In a hollow robot joint, a cable bundle passes through a motor whose rotor spins at up to 4000 rpm. This part separates the two. Datum: the end face of the joint's pivot, z along the axis toward the motor, mm.
- The pivot's face at z 0 has a Ø29 hole.
- A steel hub with a Ø32 bore, z 0.5 to 30, holds the part.
- It centres a gear cup with a Ø32 bore at z 30 to 34.
- A grease seal for a Ø32 shaft runs on it at z 58 to 62.
- The rotor's bore is Ø34, z 76 to 189.
- A fixed cable sleeve begins at z 191.
- The bundle is Ø24 and twists 152° each way.
- Oil and grease outside, cables inside.
- 1600 a year, two per robot.

The seal's lip sets the material. At 4000 rpm it rubs at π × 0.032 × 67 = 6.7 m/s, so the surface has to be hard and smooth. The part is sawn from drawn C45 tube, faced, hardened, ground and blackened.

The outside is Ø32, which suits the seal and the gear cup and leaves 1 mm to the spinning rotor. The bore is 28 mm, so the bundle has 2 mm all round and the wall is 2 mm.

The first 29 mm are ground to 32.04 for a press fit in the hub, and the end rests on the pivot's face. The rest is 0.04 smaller, so the gear cup slides on. At 190 mm long the tube passes the whole rotor and stops 1 mm short of the sleeve. Both ends are chamfered 0.5 mm inside and out, for the press fit and the cables. For the seal's lip that is too little: it brings the end down to Ø31, where a Ø32 shaft should lead in from about Ø29, and a 2 mm wall has no room for more. So the seal goes on over a smooth, greased plug set in the tube's end, tapered from Ø29 to Ø31.5, which is drawn out through the motor before the cable sleeve goes in. The plug is a fitting tool, used again for each joint, so the model below has only the tube.

The model, in CadQuery:

```python
"""Guard tube. The pivot's end face, z 0 in the brief, lies at z = 25 here."""

import cadquery as cq

LEAD_IN = 0.5  # for the press fit and the cables; the seal goes on over a tapered plug
PIVOT_END = 25
CUP_Z = 55
CUP_BORE = 32
TUBE_BORE, TUBE_Z, TUBE_L, TUBE_TIGHT = 28, PIVOT_END, 190, 0.04

tube = (
    cq.Workplane("XY", origin=(0, 0, TUBE_Z))
    .circle((CUP_BORE + TUBE_TIGHT) / 2)
    .extrude(CUP_Z - 1 - TUBE_Z)
    .faces(">Z")
    .workplane()
    .circle(CUP_BORE / 2)
    .extrude(TUBE_Z + TUBE_L - (CUP_Z - 1))
    .faces(">Z")
    .workplane()
    .hole(TUBE_BORE)
    .faces("<Z or >Z")
    .edges()
    .chamfer(LEAD_IN)
)

result = tube
```
